Behind the window of a charger's display, three lamps and a light sensor sit on a circuit board, too deep to be seen well. This part carries light between them and the window. Datum: display centre on the back of the housing's ledge, y up, z towards the user, mm.

- Window: back face at z = 2.
- Board: front face at z = -10.9; lamps and sensor take up the first 1.6 above it.
- Lamps at (-16, 18), (0, 18), (16, 18), behind bezel slots of 7.5 x 3.8.
- Sensor at (0, -17.7), behind a 5.4 hole.
- LCD: 52 x 29, centred, reaching z = -1.4.
- Room behind the ledge: 63 x 50, between ribs and bosses.
- Ledge openings: 7.9 wide at the lamps, 5.4 at the sensor.
- Unlit lamps and the sensor look dark from outside.
- -25 to +50 °C; 30,000 a year.

Four light paths have to line up with four openings, so I make them as one piece: a flat frame with three lamp pipes and one sensor pipe. Bonding the frame to the ledge places them all at once.

Smoked polycarbonate lets a lit lamp through and hides an unlit one. It is injection moulded in a polished tool, because rough faces would scatter the light.

The frame is 61 x 47 mm and 2 mm thick. The LCD reaches 0.6 mm into it, so its opening is 52.6 x 29.6 mm, which leaves 0.3 mm on every side.

Each pipe runs from 8.9 mm behind the ledge to 1.9 mm in front of it. That leaves 0.1 mm to the window, so the pipes cannot push the window off its seat. Over the board it leaves 2 mm, of which the lamps and the sensor fill 1.6 mm. The other 0.4 mm is kept clear, because with no gap the glue on the frame or a slightly long pipe would make the pipes press on the soldered parts. The lamp pipes are 7.5 x 3.8 mm at the frame, like the bezel's slots. The sensor's is round, 4.8 mm at its ends. All taper away from the frame to leave the tool.

CAD program (FreeCAD, mm):

```python
"""Light guide. A frame round the LCD with three lamp pipes and the sensor's pipe; z = 0 lies on the ledge."""

from math import radians, tan

import FreeCAD as App
import Part
from FreeCAD import Vector

DRAFT = 0.6
FACE_Z = 60
BEZEL = (61, 46)
LAMPS, LAMP = [(x, 18) for x in (-16, 0, 16)], (7.5, 3.8)
EYE, EYE_D = (0, -17.7), 5.4  # the light sensor that dims the display
RECESS_Z = FACE_Z - 3
LEDGE_Z = FACE_Z - 5
LCD = (52, 29, 9.5)
BOARD_T = 1.6
DISPLAY_BOARD_Z = 42.5
DISPLAY_TOP = DISPLAY_BOARD_Z + BOARD_T


def widening(length):
    """What draft adds to a diameter over this length."""
    return 2 * abs(length) * tan(radians(DRAFT))


def post(d, root, tip):
    """A drafted boss along z, d across at its tip."""
    root_d = d + widening(tip - root)
    return Part.makeCone(root_d / 2, d / 2, abs(tip - root), Vector(0, 0, root), Vector(0, 0, tip - root))


def rectangle(width, height, z):
    """A closed wire centred on the z axis."""
    x, y = width / 2, height / 2
    return Part.makePolygon([Vector(-x, -y, z), Vector(x, -y, z), Vector(x, y, z), Vector(-x, y, z), Vector(-x, -y, z)])


def block(width, height, z0, z1):
    """A rib that narrows from z0 to z1."""
    less = widening(z1 - z0)
    return Part.makeLoft([rectangle(width, height, z0), rectangle(width - less, height - less, z1)], True, True)


# at the back the pipes end 0.4 clear of the lamps and the sensor, which are 1.6 high
up, down, frame = RECESS_Z - LEDGE_Z - 0.1, DISPLAY_TOP + 1.6 + 0.4 - LEDGE_Z, -2

width, height = BEZEL[0], BEZEL[1] + 1
guide = Part.makeBox(width, height, -frame, Vector(-width / 2, -height / 2, frame))
guide = guide.makeFillet(4, [e for e in guide.Edges if e.BoundBox.ZLength > 1])

width, height = LCD[0] + 0.6, LCD[1] + 0.6
guide = guide.cut(Part.makeBox(width, height, 2 - frame, Vector(-width / 2, -height / 2, frame - 1)))

pipes = []
for root, tip in ((0, up), (frame, down)):
    for x, y in LAMPS:
        pipes.append(block(*LAMP, root, tip).translated(Vector(x, y, 0)))
    pipes.append(post(EYE_D - 0.6, root, tip).translated(Vector(*EYE, 0)))

result = guide.multiFuse(pipes).removeSplitter()
Part.show(result)
```
